Inside a see-through toy tile, 65 mm square, a ring must keep the tints of two ABS shells apart, stop four 4 × 10 mm rod magnets from wandering, and give the shells a second hold on each other if their seam cracks under a 90 N pull near one magnet. Measured inward from the tile's edge and up or down from its mid-plane, the closed channel for it runs from 1.5 to 9.5 mm between floors at ±1.65 mm, has half-round sides and corner radii of 4.5 mm outside and 4 mm inside, and its floor clearances vary by 0.2 mm. Each magnet lies along the middle of an edge, within 1 mm, its axis 3.15 mm in, and turns in a round-ended cradle 4.3 mm across and 14.9 mm long; anything used up in assembly may stand proud of the floors beforehand, and 1.8 million rings are needed a year.

White ABS hides one tint from the other and welds to the ABS shells; at 1.8 million a year it is injection moulded. The ring is 7.6 mm wide and 2.7 mm thick, which leaves 0.2 mm at each side and 0.3 mm at each floor, so it never holds the shells apart. Both faces are alike, so it goes in either way up.

Four notches, 10.6 mm long and 5.5 mm deep from the tile's edge, stop the magnets endways and back them. With the ring's own play, a magnet strays 0.5 mm at most.

A U-shaped ridge, 0.6 mm high with a 90° tip, runs round each notch on both faces and bears on flat floor outside the cradle. Half of it melts: 24 × 0.6 mm at 20 MPa holds about 290 N. At the widest gap only 0.1 mm of it melts, and 24 × 0.2 mm holds about 95 N, just over the 90 N needed. A 60° tip on a 22 mm run would hold about 50 N there, 40 N short. A 0.7 mm ridge of that shape would hold enough, but the closing shell would land on it before its own seam.

The corners are hollowed to a 1.5 mm web, which saves about 0.6 g. One corner has a 0.8 mm flat, where a gate stub clears the channel.

The model, in FreeCAD:

```python
"""Square core. The origin is the tile's centre, on its mid-plane; the corners lie on the x and y axes."""

import FreeCAD as App
import Part
from FreeCAD import Vector
from math import cos, radians, sqrt, tan

MAGNET_D = 4
MAGNET_L = 10
POCKET_D, POCKET_L = MAGNET_D + 0.3, MAGNET_L + 0.6  # play to turn
SKIN = 1  # the wall round a pocket
EDGE = 65  # to the sharp corners
THICK = POCKET_D + 2 * SKIN
RIM = THICK / 2  # the rim is round about the magnet's axis, so a joint pulls the same at any fold
BAR = 11
WINDOW_CORNER = 2.5
WALL = 1.5
DRAFT = 2
SIDES, CORNER, RECESS_CORNER = 4, 6, 1.2
TURN = 45  # brings a corner onto +y
INRADIUS = EDGE / 2 / tan(radians(180 / SIDES))
RECESS_GAP = 21
FLOOR = RIM - WALL
CORE_GAP = 0.3  # to each floor: height clearance, and room for the melt of its ridges
CORE_HALF = FLOOR - CORE_GAP
CORE_PLAY = 0.2  # to each rim
NOTCH_DEPTH, NOTCH_CORNER = SKIN + POCKET_D + CORE_PLAY, 0.3  # from the tile's edge
HOLLOW_INSET, HOLLOW_DRAFT = 3.7, 10  # its corners are hollowed to a web of one wall
GATE_FLAT = 0.8  # off one corner: the gate is cut there, and a vestige of 0.5 stays clear of both shells
RIDGE_TIP = 90  # blunt, so that the weld is wide enough even at the widest gap
SEAL_L, SEAL_FROM, SEAL_TO, SEAL_CORNER = 18.5, 3.5, 6.6, 1  # a U along the edge, from and to so far inside it
SEAL_MELT = 0.3  # off each ridge's height in the weld; its foot stays and spans the gap
SEAL_H = CORE_GAP + SEAL_MELT


def turned(shape):
    """A copy of the shape for each side."""
    return [shape.rotated(Vector(), Vector(0, 0, 1), TURN + k * 360 / SIDES) for k in range(SIDES)]


def at_edges(shape):
    """A copy at the middle of each edge: x along the edge, y inward."""
    return turned(shape.translated(Vector(0, -INRADIUS, 0)))


def bend(before, corner, after, radius):
    """The arc that rounds a right-angled corner."""
    back = (before - corner).normalize()
    ahead = (after - corner).normalize()
    middle = corner + (back + ahead) * (radius * (1 - sqrt(0.5)))
    return Part.Arc(corner + back * radius, middle, corner + ahead * radius)


def outline(corners, z):
    """A closed wire through right-angled corners, each given as x, y and radius."""
    points = [Vector(x, y, z) for x, y, _ in corners]
    count = len(points)
    arcs = [
        bend(points[i - 1], points[i], points[(i + 1) % count], corners[i][2])
        for i in range(count)
    ]
    edges = []
    for i, arc in enumerate(arcs):
        edges.append(arc.toShape())
        edges.append(Part.LineSegment(arc.EndPoint, arcs[(i + 1) % count].StartPoint).toShape())
    return Part.Wire(edges)


def rounded_rect(length, width, corner, z):
    x, y = length / 2, width / 2
    return outline([(-x, -y, corner), (x, -y, corner), (x, y, corner), (-x, y, corner)], z)


def prism(depth, corner, high):
    """A rounded square, so far inside the tile's edge, to both sides of the seam."""
    across = 2 * (INRADIUS - depth)
    face = Part.Face(rounded_rect(across, across, corner, -high))
    return face.extrude(Vector(0, 0, 2 * high)).rotated(Vector(), Vector(0, 0, 1), TURN)


def rounded_frame(inset, high):
    """Half a solid ring above the seam, with both rims fully rounded."""
    window = prism(BAR - inset, WINDOW_CORNER + inset, high)
    above = Part.makeBox(2 * EDGE, 2 * EDGE, EDGE, Vector(-EDGE, -EDGE, 0))
    frame = prism(inset, CORNER - inset, high).cut(window)
    top = [edge for edge in frame.Edges if edge.CenterOfMass.z > high - 0.01]
    return frame.makeFillet(high, top).common(above)


def corner_field(inset, shrink, z):
    """An L in the corner of a square, its outline moved inward by shrink."""
    outer = INRADIUS - inset - shrink
    inner = INRADIUS - BAR + inset + shrink
    end = RECESS_GAP / 2 + shrink
    r = RECESS_CORNER - shrink
    r_outer = CORNER - inset - shrink
    r_inner = WINDOW_CORNER + inset + shrink
    return outline(
        [
            (end, outer, r),
            (outer, outer, r_outer),
            (outer, end, r),
            (inner, end, r),
            (inner, inner, r_inner),
            (end, inner, r),
        ],
        z,
    )


def notch_outline(spread, z):
    return rounded_rect(POCKET_L + 2 * spread, 2 * (NOTCH_DEPTH + spread), NOTCH_CORNER + spread, z)


# an energy director, drawn as moulded: in the weld it melts down
seal_start = Vector(-SEAL_L / 2, SEAL_FROM, CORE_HALF)
seal_left = Vector(-SEAL_L / 2, SEAL_TO, CORE_HALF)
seal_right = Vector(SEAL_L / 2, SEAL_TO, CORE_HALF)
seal_end = Vector(SEAL_L / 2, SEAL_FROM, CORE_HALF)
left_bend = bend(seal_start, seal_left, seal_right, SEAL_CORNER)
right_bend = bend(seal_left, seal_right, seal_end, SEAL_CORNER)
seal = Part.Wire(
    [
        Part.LineSegment(seal_start, left_bend.StartPoint).toShape(),
        left_bend.toShape(),
        Part.LineSegment(left_bend.EndPoint, right_bend.StartPoint).toShape(),
        right_bend.toShape(),
        Part.LineSegment(right_bend.EndPoint, seal_end).toShape(),
    ]
)
foot = SEAL_H * tan(radians(RIDGE_TIP / 2))
ridge_profile = Part.makePolygon(
    [
        seal_start + Vector(-foot, 0, 0),
        seal_start + Vector(0, 0, SEAL_H),
        seal_start + Vector(foot, 0, 0),
        seal_start + Vector(-foot, 0, 0),
    ]
)
seal_ridge = seal.makePipeShell([ridge_profile], True, False)

ring = rounded_frame(WALL + CORE_PLAY, CORE_HALF)
tip = (INRADIUS - CORNER) / cos(radians(180 / SIDES)) + CORNER - WALL - CORE_PLAY

# the notches end and back the pockets
spread = CORE_HALF * tan(radians(DRAFT))
notch = Part.makeLoft([notch_outline(0, 0), notch_outline(spread, CORE_HALF)], True, True)
for tool in at_edges(notch):
    ring = ring.cut(tool)

# the gate's flat
gate = Part.Face(
    Part.makePolygon(
        [
            Vector(-BAR / 2, tip - GATE_FLAT, 0),
            Vector(-BAR / 2, tip + GATE_FLAT, 0),
            Vector(-BAR / 2, tip + GATE_FLAT, CORE_HALF),
            Vector(-BAR / 2, tip - GATE_FLAT - spread, CORE_HALF),
            Vector(-BAR / 2, tip - GATE_FLAT, 0),
        ]
    )
).extrude(Vector(BAR, 0, 0))
ring = ring.cut(gate)

shrink = (CORE_HALF - WALL / 2) * tan(radians(HOLLOW_DRAFT))
hollow = Part.makeLoft(
    [corner_field(HOLLOW_INSET, shrink, WALL / 2), corner_field(HOLLOW_INSET, 0, CORE_HALF)],
    True,
    True,
)
for tool in turned(hollow):
    ring = ring.cut(tool)

for ridge in at_edges(seal_ridge):
    ring = ring.fuse(ridge)

result = ring.fuse(ring.mirror(Vector(), Vector(0, 0, 1)))
Part.show(result)
```
